This arm carries a belt tensioner's pulley, 116 mm from its pivot. Datum: pivot axis; z 0 is its front, negative to the engine; angles anticlockwise from the pulley.

- Bushings: 37 mm outside, 42 mm flanges on faces at z -8 and -34, keys 3 x 1.8 mm at 0°.
- Thrust washer: 65 mm, on z -8, under an end plate.
- Damper heel: pushes 1,615 N anticlockwise at 190°, radius 22.5 to 32, z -11.7 to -18.4; its lug, 180° to 190°, reaches z -8.5.
- Spring: 7.14 mm wire, coiled at radius 26 with 7.4 mm pitch; its front coil ends at 180°, on z -11.5.
- Housing: 71.6 mm lip to z -12; stops from radius 40, z -12 back, at 145.5° and 104.5°; belt length mark for the pointer, radius 45.7 to 47.7, 128° to 146.5°.
- Top bolt: M8 flange bolt DIN 6921 in the housing's top ear, radius 52.5 at 107.5°, head from z -18 to about -10.
- Seal: bears at radius 38, z -17.
- Bearing: 17 mm bore, z -31 to -43, M10 bolt from behind.
- Pulley: rim's front z -17.5; belt 450 N at z -37.5.
- Fitter: 1/2 inch square drive from the front, 100 N m.

100,000 a year; -40 to 120 °C, salt.

A380 die casting gives hub, beam and boss in one light piece that draws along the pivot axis. Pivot bore, bearing stub and thread are cut in one clamping, so the two axes stay parallel.

The belt pulls about 31 mm behind the beam's middle, so 450 N twists the beam with 14 N m. The beam is 13 mm thick, with eleven pockets 8.5 mm deep that even out the casting's walls.

The drive socket and the stub share one boss. The socket narrows from 13.1 to 12.8 mm, so the core can leave and the 12.7 mm drive still enters. The 16.99 mm stub has 16.5 mm of M10 thread.

Behind the hub, a skirt covers the housing's lip, and its end is the seal's track. A step at 190° takes the damper's heel, and a window in the web takes its lug. The stop tooth is bevelled at its tip.

CAD program (CadQuery, mm):

```python
"""Arm."""

from math import cos, degrees, radians, sin, tan
import cadquery as cq

DRAFT = 1.5  # outer walls of the castings
CORE_DRAFT = 3  # pockets
LEAST_DRAFT = 0.5  # faces that fit or drive
SLOPE = tan(radians(DRAFT))
ARM_LENGTH = 116
HUB_R = 39
ARM_PARTING = -9
BEAM_BACK = -13
BEAM_TAPER = 14  # lower edge, tangent to the hub
SHOULDER_ANGLE = 46  # where the upper edge leaves the hub
KNEE_Y, NECK_X, NECK_Y, BLEND_R, NECK_FILLET = 15, 108, 13, 5, 2.5
RECESS_R, RECESS_FLOOR, RECESS_EDGE = 34.5, -8, 1.5
WEB_BACK = -11.5
SKIRT_BORE_R, SKIRT_END = 36.3, -17
SLEEVE_R, SLEEVE_BORE, SLEEVE_END = 21, 37, -34
BOSS_SIDE, BOSS_TIP, BOSS_CORNER, BOSS_START, BOSS_BACK = 18, 20, 8.5, 103.5, -27
GUARD_R, GUARD_BACK = 17.2, -29.5  # rim that covers the bearing's front seal
SOCKET, SOCKET_DEPTH, SOCKET_CORNER = 13.1, 16.5, 1.2  # takes a 1/2 inch square drive, ISO 1174
SOCKET_RING_R, PANEL_DEPTH = 10.5, 0.2
PANEL_AT, PANEL_LENGTH, PANEL_WIDTH = (45.5, -22), 14, 5  # bullet-shaped, beside the hub
RELIEF_FLOOR = -26  # the socket's core runs on with more draft
FLUTE_Y, FLUTE_R, FLUTE_END = 6.2, 3.2, -7  # cores in the boss's inner face
POCKET_DEPTH, POCKET_CORNER, POCKET_RIM = 8.5, 1, 0.4
POCKETS = [  # centres of the corners
    [(49, 5.5), (52, 2.5), (55.5, 2.5), (67, 10), (55, 10.5)],
    [(70, 4.5), (83, 5), (83.5, 6), (78, 9)],
    [(88.5, 9.5), (92.5, 6), (99, 6.5), (98.5, 9.5)],
    [(61, -2), (65.5, -5.5), (71.5, -1)],
    [(73, -8), (95, -4), (96, -2.5), (91.5, 0.5), (86, 0)],
    [(44.5, -10.5), (45, -12.5), (57.5, -10), (59.5, -8), (53.5, -4.5)],
    [(59.5, -15.5), (67, -20.5), (75.5, -18), (69, -14)],
    [(78, -12.5), (83.5, -16.5), (95, -13.5), (95.5, -11.5), (94, -10)],
    [(49, -21), (52, -24.5), (58, -23), (59, -21.5), (53.5, -18)],
]
BACK_POCKETS = [(42, -8, 20, 4), (43.2, -38.5, 16.5, 5.6)]  # radius, start, arc, width
POINTER_ANGLE, POINTER_R, POINTER_WIDTH = 139.5, 45, 11
GUSSET_SPREAD, GUSSET_FACE = 36, -7.5  # pointer and gusset pass in front of the top bolt's head
TOOTH_FROM, TOOTH_TO = 134.5, 145.5
TOOTH_R, TOOTH_BEVEL, TOOTH_ROOT = 43.7, 1.7, 0.5  # clears hexagon and flange of a DIN 6921 M8 bolt in the top ear
BUSH_FLANGE_R = 21
BUSH_KEY_WIDTH, BUSH_KEY_DEPTH = 3, 1.8
COIL_R = 26
PITCH = 7.4
FRONT_END = 180  # spring and belt push the pivot the same way, so both bushings bear on one side and share the load
STEP_ARC, STEP_HEIGHT = 20, 6.5  # the step that takes the spring's torque
REST_ANGLES, REST_WIDTH, REST_CORNER = (150, 255), 3, 0.8  # seat the spring's front coil
HEEL_TO = FRONT_END + 10
LINK_R = 32.2
HEEL_INNER_R = 22.5
LUG_R = 29.5
LUG_PLAY = 0.5
BEARING_BORE = 17
BEARING_WIDTH = 12
BEARING_FACE = -31
BEARING_BACK = BEARING_FACE - BEARING_WIDTH
STUB_D, STUB_END, STUB_SHOULDER_R = BEARING_BORE - 0.01, BEARING_BACK + 0.5, 12  # g6 seat
BOLT_D = 10


def polar(r, angle):
    return r * cos(radians(angle)), r * sin(radians(angle))


def level(z, angle=0, at=(0, 0)):
    return cq.Workplane(cq.Plane((*at, z), (*polar(1, angle), 0), (0, 0, 1)))


def radial(angle):
    return cq.Workplane(cq.Plane((0, 0, 0), (*polar(1, angle), 0), (*polar(1, angle - 90), 0)))


def flats(body, z):
    """The faces that lie at one level."""
    return body.faces("|Z").filter(lambda face: abs(face.Center().z - z) < 0.001)


def rounded(plan, corners):
    """A closed outline with some corners filleted, each given as point and radius."""
    face = cq.Face.makeFromWires(plan.vals()[-1])
    for point, r in corners:
        nearest = cq.selectors.NearestToPointSelector(plan.plane.toWorldCoords(point).toTuple())
        face = face.fillet2D(r, nearest.filter(face.Vertices()))
    return cq.Workplane(plan.plane).add(face.outerWire()).toPending()


def sector(plan, r_in, r_out, start, end):
    """Part of a ring."""
    middle = (start + end) / 2
    return (
        plan.moveTo(*polar(r_in, start))
        .lineTo(*polar(r_out, start))
        .threePointArc(polar(r_out, middle), polar(r_out, end))
        .lineTo(*polar(r_in, end))
        .threePointArc(polar(r_in, middle), polar(r_in, start))
        .close()
    )


def arc_slots(plan, slots):
    for r, start, arc, width in slots:
        inner, outer, middle, end = r - width / 2, r + width / 2, start + arc / 2, start + arc
        plan = (
            plan.moveTo(*polar(outer, start))
            .threePointArc(polar(outer, middle), polar(outer, end))
            .tangentArcPoint(polar(inner, end), relative=False)
            .threePointArc(polar(inner, middle), polar(inner, start))
            .tangentArcPoint(polar(outer, start), relative=False)
            .close()
        )
    return plan


def spring_seat(z, way, end, step, inner_r, outer_r):
    """The step that the damper's heel pushes on, and the rests under the spring's front coil; way is -1, as they stand towards the engine."""
    seat = sector(
        level(z, step - way * STEP_ARC / 2), inner_r, outer_r, -STEP_ARC / 2, STEP_ARC / 2
    ).extrude(way * STEP_HEIGHT, taper=LEAST_DRAFT)
    length = COIL_R + 2.5 - inner_r
    for angle in REST_ANGLES:
        seat = seat.union(
            level(z, end + way * angle)
            .center(inner_r + length / 2, 0)
            .rect(length - 2 * REST_CORNER, REST_WIDTH - 2 * REST_CORNER)
            .offset2D(REST_CORNER)
            .extrude(way * (PITCH * angle / 360 - 0.05), taper=CORE_DRAFT)
        )
    return seat


def bush_notches():
    """Room for the bushings' keys, at both ends of the pivot bore."""
    notches = cq.Workplane()
    for z, way in ((RECESS_FLOOR, -1), (SLEEVE_END, 1)):
        notches = notches.add(
            level(z - way * 0.5)
            .center(BUSH_FLANGE_R + 0.3 - 5 / 2, 0)
            .rect(5, BUSH_KEY_WIDTH + 0.6)
            .extrude(way * (BUSH_KEY_DEPTH + 0.8), taper=CORE_DRAFT)
        )
    return notches.combine()


def lug_window():
    """Places the damper on the arm, and shows that it is there until the thrust washer covers it."""
    depth = RECESS_FLOOR - WEB_BACK
    back = sector(
        level(WEB_BACK),
        HEEL_INNER_R - LUG_PLAY,
        LUG_R + LUG_PLAY,
        FRONT_END - degrees(LUG_PLAY / COIL_R),
        HEEL_TO,
    ).val()
    front = back.offset2D(depth * tan(radians(CORE_DRAFT)), "intersection")[0].translate(cq.Vector(0, 0, depth))
    return cq.Workplane(obj=cq.Solid.makeLoft([back, front], True))


def arm_outline(z):
    """Hub, beam and boss, as wide as the draft makes them at z."""
    heel, shoulder = polar(HUB_R, BEAM_TAPER - 90), polar(HUB_R, SHOULDER_ANGLE)
    toe = (NECK_X, heel[1] + (NECK_X - heel[0]) * tan(radians(BEAM_TAPER)))
    knee = (shoulder[0] + (shoulder[1] - KNEE_Y) * tan(radians(SHOULDER_ANGLE)), KNEE_Y)
    boss = [(ARM_LENGTH, -BOSS_SIDE), (ARM_LENGTH + BOSS_TIP, 0), (ARM_LENGTH, BOSS_SIDE)]
    corners = [toe, *boss, (NECK_X, NECK_Y), knee]
    plan = (
        level(z)
        .moveTo(*shoulder)
        .threePointArc(polar(HUB_R, (SHOULDER_ANGLE + 270 + BEAM_TAPER) / 2), heel)
        .polyline(corners, includeCurrent=True)
        .close()
    )
    radii = [BLEND_R, *[BOSS_CORNER] * 3, BLEND_R, BLEND_R]
    return rounded(plan, zip(corners, radii)).offset2D(-z * SLOPE)


BOSS_STEP = cq.Plane(
    (BOSS_START, 0, ARM_PARTING), (0, 1, 0), (cos(radians(CORE_DRAFT)), 0, sin(radians(CORE_DRAFT)))
)

rim_r = HUB_R - ARM_PARTING * SLOPE

# Boss with its guard and bearing stub
boss_axis = (ARM_LENGTH, 0)
arm = (
    arm_outline(BOSS_BACK)
    .extrude(ARM_PARTING - BOSS_BACK, taper=DRAFT)
    .union(level(BOSS_BACK, at=boss_axis).circle(GUARD_R).extrude(GUARD_BACK - BOSS_BACK, taper=CORE_DRAFT))
    .union(level(GUARD_BACK, at=boss_axis).circle(STUB_SHOULDER_R).extrude(BEARING_FACE - GUARD_BACK))
    .union(level(GUARD_BACK, at=boss_axis).circle(STUB_D / 2).extrude(STUB_END - GUARD_BACK))
)
arm = arm.edges("<Z").chamfer(0.5)
arm = arm.intersect(cq.Workplane(BOSS_STEP).rect(200, 200).extrude(100))

# Hub and beam, drafted both ways from the parting
arm = arm.union(arm_outline(ARM_PARTING).extrude(-ARM_PARTING, taper=DRAFT))
arm = arm.faces(">Z").edges().fillet(0.8)
arm = arm.union(arm_outline(ARM_PARTING).extrude(BEAM_BACK - ARM_PARTING, taper=DRAFT))
arm = flats(arm, BEAM_BACK).edges("|Y").fillet(NECK_FILLET)

# Skirt with the tooth that runs between the stops, hollow for the spring, and pivot sleeve
skirt = (
    level(ARM_PARTING)
    .moveTo(*polar(rim_r, TOOTH_TO))
    .threePointArc(polar(rim_r, (TOOTH_TO + 360) / 2), (rim_r, 0))
    .threePointArc(polar(rim_r, TOOTH_FROM / 2), polar(rim_r, TOOTH_FROM))
    .lineTo(*polar(TOOTH_R, TOOTH_FROM))
    .threePointArc(polar(TOOTH_R, (TOOTH_FROM + TOOTH_TO) / 2), polar(TOOTH_R, TOOTH_TO))
    .close()
)
skirt = rounded(
    skirt,
    [
        (polar(rim_r, TOOTH_FROM), TOOTH_ROOT),
        (polar(rim_r, TOOTH_TO), TOOTH_ROOT),
        (polar(TOOTH_R, TOOTH_FROM), 1),
    ],
)
arm = arm.union(skirt.extrude(SKIRT_END - ARM_PARTING, taper=DRAFT))
arm = arm.cut(
    cq.Workplane("XZ")
    .polyline([(TOOTH_R - TOOTH_BEVEL, SKIRT_END), (TOOTH_R, SKIRT_END), (TOOTH_R, SKIRT_END + TOOTH_BEVEL)])
    .close()
    .revolve(360, (0, 0, 0), (0, 1, 0))
)
arm = arm.cut(level(SKIRT_END).circle(SKIRT_BORE_R + 0.2).extrude(WEB_BACK - SKIRT_END, taper=DRAFT))
arm = arm.union(level(WEB_BACK).circle(SLEEVE_R).extrude(SLEEVE_END - WEB_BACK, taper=1))
arm = flats(arm, WEB_BACK).edges().fillet(0.7)

# Seat for the spring and the damper's heel
arm = arm.union(spring_seat(WEB_BACK, -1, FRONT_END, HEEL_TO, SLEEVE_R - 1, LINK_R))
arm = arm.cut(lug_window())

# Pointer on its gusset
pointer = (
    radial(POINTER_ANGLE)
    .polyline([(HUB_R - 3, ARM_PARTING), (POINTER_R, ARM_PARTING), (HUB_R - 1, -0.3), (HUB_R - 3, -0.3)])
    .close()
    .extrude(POINTER_WIDTH, both=True)
    .intersect(
        level(ARM_PARTING, POINTER_ANGLE).rect(3 * HUB_R, POINTER_WIDTH).extrude(-ARM_PARTING, taper=CORE_DRAFT)
    )
)
gusset = (
    level(ARM_PARTING, POINTER_ANGLE)
    .polyline(
        [
            polar(HUB_R, -GUSSET_SPREAD),
            (POINTER_R, -POINTER_WIDTH / 2),
            (POINTER_R, POINTER_WIDTH / 2),
            polar(HUB_R, GUSSET_SPREAD),
        ]
    )
    .close()
    .extrude(GUSSET_FACE - ARM_PARTING, taper=DRAFT)
)
arm = arm.union(pointer).union(gusset)

# Recess for the end plate, and pivot bore
recess_foot, recess_top = (RECESS_R - 0.4, RECESS_FLOOR), (RECESS_R, -RECESS_EDGE)
recess = (
    cq.Workplane("XZ")
    .polyline([(0, 0), (0, RECESS_FLOOR), recess_foot, recess_top, (RECESS_R + RECESS_EDGE, 0)])
    .close()
)
arm = arm.cut(rounded(recess, [(recess_foot, 1.2), (recess_top, 1.2)]).revolve(360, (0, 0, 0), (0, 1, 0)))
arm = arm.cut(level(0).circle(SLEEVE_BORE / 2).extrude(SLEEVE_END))
arm = arm.cut(bush_notches())

# Lattice
pockets = level(0)
for corners in POCKETS:
    pockets = pockets.polyline(corners).close()
arm = arm.cut(pockets.offset2D(POCKET_CORNER).extrude(-POCKET_DEPTH, taper=CORE_DRAFT))
rims = [wire for wire in arm.faces(">Z").val().innerWires() if wire.BoundingBox().xmin > HUB_R]
arm = arm.newObject([edge for rim in rims for edge in rim.Edges()]).fillet(POCKET_RIM)
arm = flats(arm, -POCKET_DEPTH).edges().fillet(0.5)
arm = arm.cut(arc_slots(level(BEAM_BACK), BACK_POCKETS).extrude(POCKET_DEPTH, taper=CORE_DRAFT))
arm = flats(arm, BEAM_BACK + POCKET_DEPTH).edges().fillet(1)
arm = arm.cut(
    level(BEARING_FACE)
    .pushPoints([(BOSS_START, FLUTE_Y), (BOSS_START, -FLUTE_Y)])
    .circle(FLUTE_R)
    .extrude(FLUTE_END - BEARING_FACE, taper=2)
)
arm = flats(arm, FLUTE_END).edges().fillet(1.5)

# Sunk panels round the socket and beside the hub
arm = arm.cut(level(0, at=boss_axis).circle(SOCKET_RING_R).extrude(-PANEL_DEPTH))
panel = level(0, BEAM_TAPER, PANEL_AT).ellipse(PANEL_LENGTH, PANEL_WIDTH / 2).extrude(-PANEL_DEPTH)
panel = panel.cut(
    level(0, BEAM_TAPER, PANEL_AT)
    .center(PANEL_LENGTH, 0)
    .rect(2 * PANEL_LENGTH, 2 * PANEL_WIDTH)
    .extrude(-PANEL_DEPTH)
)
arm = arm.cut(panel)

# Drive socket, and the thread for the pulley bolt
arm = arm.cut(
    level(0, 45, boss_axis)
    .rect(SOCKET - 2 * SOCKET_CORNER, SOCKET - 2 * SOCKET_CORNER)
    .offset2D(SOCKET_CORNER)
    .extrude(-SOCKET_DEPTH, taper=LEAST_DRAFT)
)
arm = arm.cut(
    level(-SOCKET_DEPTH, 45, boss_axis)
    .rect(SOCKET - 0.6 - 2 * 1.5, SOCKET - 0.6 - 2 * 1.5)
    .offset2D(1.5)
    .extrude(RELIEF_FLOOR + SOCKET_DEPTH, taper=CORE_DRAFT)
)
arm = flats(arm, RELIEF_FLOOR).edges().fillet(0.5)
arm = arm.cut(level(0, at=boss_axis).circle(BOLT_D / 2).extrude(STUB_END))

result = arm
```
